A contest robot has to look like a chocolate wrapped in gold foil, and this part is that wrapper: 100 mm square at its open base, 86 mm square at its flat top and 46 mm high, each within 2 mm. Inside, a cross-shaped bracket with arms 40 mm wide, 84 mm from tip to tip both ways, touches the roof from below and centres the shell. Double-sided tape sticks to the inside of the side and rear walls and holds it down. It carries a strapped-on 100 g basket, backed by the bracket, and is used indoors and dry. One is made a year, and its front is what the audience sees.

For a single dry-use shell I fold one net of 0.5 mm gold-faced card, which gives the foil look and needs no mould. The bracket backs the roof, so the card only has to hold its shape.

The walls lean by atan(7/46) = 8.7°. The rear wall has 19 mm flaps that wrap outside the side walls, where there is room for a wide glue joint. The side walls have 12 mm flaps that tuck behind the front wall, so the front shows no flap. These end about 37 mm from the middle at the rim, clear of the bracket's arms at 20 mm.

The outside flaps add one card and its glue on each side: 101.1 mm, inside the tolerance. Small notches at the roof's corners keep the creases from running into each other, and the flaps start 1.8 mm below the roof fold.

CAD program (CadQuery, mm):

```python
"""Shell. One card: a roof and four leaning walls. The rear wall's flaps wrap outside the side walls; the side walls' flaps tuck behind the front."""

import math
import cadquery as cq

SHELL_BASE, SHELL_TOP, SHELL_H = 100, 86, 46
CARD, CARD_R, GLUE = 0.5, 0.5, 0.05
OUTER_FLAP = 19
INNER_FLAP = 12
FLAP_START, CORNER_RELIEF = 1.8, 0.5
WALL_LEAN = math.atan((SHELL_BASE - SHELL_TOP) / 2 / SHELL_H)


def crease(edge, start, end, angle):
    """A fold in card from start to end along the X axis of the plane edge, whose Y points over the fold and whose Z points outward.
    Gives the folded card, and the plane of the panel that follows."""
    radius = CARD + CARD_R
    fold = (
        cq.Workplane(cq.Plane(edge.origin, edge.xDir, -edge.yDir))
        .polyline([(start, 0), (end, 0), (end, -CARD), (start, -CARD)])
        .close()
        .revolve(angle, (0, -radius, 0), (-1, -radius, 0))
    )
    normal = edge.rotated((-angle, 0, 0)).zDir
    origin = edge.toWorldCoords((0, 0, -radius)) + normal * radius
    return fold, cq.Plane(origin, edge.xDir, normal)


roof_fold, corner_fold = 90 - math.degrees(WALL_LEAN), math.degrees(math.acos(math.sin(WALL_LEAN) ** 2))
roof_setback, corner_setback = [(CARD + CARD_R) * math.tan(math.radians(a / 2)) for a in (roof_fold, corner_fold)]
splay = math.atan(math.sin(WALL_LEAN))  # of a wall's edges, in its own plane
roof, wall_l = SHELL_TOP / 2 - roof_setback, SHELL_H / math.cos(WALL_LEAN) - roof_setback
neck, edge_l, lap = roof - CORNER_RELIEF, (wall_l - FLAP_START) / math.cos(splay), CARD + GLUE


def corner(down, beyond):
    return SHELL_TOP / 2 + (down + roof_setback) * math.sin(WALL_LEAN) + beyond / math.cos(splay), down


# how far a wall runs past the sharp corner, and its flap's width
front, rear = (0, 0), (lap - corner_setback, OUTER_FLAP)
tucked, covered = (-lap - corner_setback, INNER_FLAP), (-corner_setback, 0)
walls = {0: (rear, rear), 90: (covered, tucked), 180: (front, front), 270: (tucked, covered)}

shell = (
    cq.Workplane("XY", origin=(0, 0, SHELL_H))
    .rect(2 * roof, 2 * roof)
    .extrude(-CARD)
    .rarray(2 * roof, 2 * roof, 2, 2)
    .rect(2 * CORNER_RELIEF, 2 * CORNER_RELIEF)
    .cutBlind(-CARD)
)
for turn, ends in walls.items():
    roof_edge = cq.Plane(cq.Location((0, 0, 0), (0, 0, 1), turn) * cq.Location((0, roof, SHELL_H)))
    fold, wall = crease(roof_edge, -neck, neck, roof_fold)
    plus, minus = [[(neck, 0), corner(FLAP_START, beyond), corner(wall_l, beyond)] for beyond, _ in ends]
    panel = cq.Workplane(wall).polyline(plus + [(-x, y) for x, y in minus[::-1]]).close().extrude(-CARD)
    shell = shell.union(fold).union(panel)
    for hand, (beyond, width) in zip((1, -1), ends):
        if width:
            x, y = corner(FLAP_START, beyond)
            along = wall.xDir * (hand * math.sin(splay)) + wall.yDir * math.cos(splay)
            edge = cq.Plane(wall.toWorldCoords((hand * x, y)), along * -hand, wall.zDir)
            fold, flap = crease(edge, 0, -hand * edge_l, corner_fold)
            outline = [(0, 0), (edge_l, 0), (edge_l - width * math.tan(splay), width), (0, CARD)]
            panel = cq.Workplane(flap).polyline([(-hand * x, y) for x, y in outline]).close().extrude(-CARD)
            shell = shell.union(fold).union(panel)

result = shell
```
